- Closed rear end of a hand knob. It carries the rear bearing and drives the magnet ring. Zero is its outer end face.
- Knob: Ø34, bore 24.5, end face at 7, three M2 tapped holes on a 28.2 circle, threaded 4.5 deep.
- Bearing: 12 x 18 x 4, from 1.5 to 5.5, on a fixed stub that ends at 1.1.
- Magnet ring: Ø24.46, end face at 9, keyed by a 1.5 x 5 dowel at 10.7 radius, half its length in each part.
- Guard tube: its foot, Ø18.46, lies from 5.8 to 8.9.
- Side load at the bearing 190 N; torque 0.57 Nm.
- Nothing should stand out of the end face.
- Baked at 250 °C.
- For 300 products a year, one in each.

The bearing must run true with the knob, so the spigot that centres the cap and the bearing seat are turned in one chucking, from 303. The spigot is 24.46, 2 mm long, and its end also locates the magnet ring at 9.

The seat is 0.012 under the ring for a light press. In the bake the cap outgrows the ring and lets go, and the tube's foot then keeps the ring in. Below the seat a relief of Ø16.6 clears the inner ring and the stub. The floor is 0.8 thick and stays 0.3 off the stub.

Three M2 x 8 screws sit in counterbores 2.4 deep, so their 2 mm heads are sunk and 3.4 mm of thread engages the knob. The dowel carries 0.57 / 0.0107 = 53 N, and its hole is 2.8 deep.

The part in build123d (millimetres):

```python
"""Cap."""

from math import copysign, cos, radians, sin, tan
from build123d import *

EDGE, LEAD, DRILL_POINT = 0.3, 0.2, 140
M2_CLEAR = 2.4
SLIP = 0.02  # sliding fits
HOUSED = 0.012
THIMBLE_D = 34
CAP_H = 7
SEAM = 0.1
SCREWS = 3
SCREW_CIRCLE = 28.2
SINK_D = 4.3
SINK_DEPTH = 2.4
CAP_BEARING, CAP_BEARING_Z = (12, 18, 4), 1.5  # 6701
CAP_SEAT = CAP_BEARING[1] - HOUSED
STUB_Z = 5.8
MAGNET_Z = 9
THIMBLE_BORE = 24.5
YOKE_D = THIMBLE_BORE - 2 * SLIP  # the magnet ring and the cap's spigot slide into the knob
DOWEL_D = 1.5
DOWEL_DEPTH = 2.8
DOWEL_R = 10.7
DOWEL_ANGLE = 90
CAP_FLOOR, CAP_RELIEF_D, CAP_BORE = 0.8, 16.6, 18.5


def polar(r, angle, z=0):
    return (r * cos(radians(angle)), r * sin(radians(angle)), z)


def point_length(d, angle=DRILL_POINT):
    return d / 2 / tan(radians(angle / 2))


def outline(*corners):
    """Half section through (diameter, z) corners, to revolve about Z."""
    with BuildSketch(Plane.XZ) as half:
        with BuildLine():
            Polyline([(d / 2, z) for d, z in corners], close=True)
        make_face()
    return half.sketch


def stepped(start, *steps, point=0):
    """Half section of (diameter, to z) steps; point is the cone that a drill leaves."""
    corners = [(0, start)]
    for d, z in steps:
        corners += [(d, corners[-1][1]), (d, z)]
    return outline(*corners, (0, corners[-1][1] + point))


def rims(piece, *circles):
    """The round edges at these (diameter, z)."""
    return [e for e in piece.edges().filter_by(GeomType.CIRCLE) for d, z in circles
            if abs(2 * e.radius - d) < 1e-3 and (e.arc_center - Vector(0, 0, z)).length < 1e-3]


def dowel_hole(z, depth):
    """A blind hole from the face at z: upward, or downward if depth is negative."""
    with BuildPart() as hole:
        revolve(stepped(z, (DOWEL_D, z + depth), point=copysign(point_length(DOWEL_D), depth)))
    return Pos(polar(DOWEL_R, DOWEL_ANGLE)) * hole.part


with BuildPart() as cap:
    revolve(stepped(0, (THIMBLE_D, CAP_H), (YOKE_D, MAGNET_Z)))
    revolve(stepped(CAP_FLOOR, (CAP_RELIEF_D, CAP_BEARING_Z), (CAP_SEAT, STUB_Z), (CAP_BORE, MAGNET_Z)), mode=Mode.SUBTRACT)
    chamfer(rims(cap, (THIMBLE_D, 0)), EDGE)
    chamfer(rims(cap, (YOKE_D, MAGNET_Z)), LEAD)
    chamfer(rims(cap, (THIMBLE_D, CAP_H)), SEAM)
    with Locations(Rot(X=180)), PolarLocations(SCREW_CIRCLE / 2, SCREWS):
        CounterBoreHole(M2_CLEAR / 2, SINK_D / 2, SINK_DEPTH)
    add(dowel_hole(MAGNET_Z, -DOWEL_DEPTH), mode=Mode.SUBTRACT)

result = cap.part
```
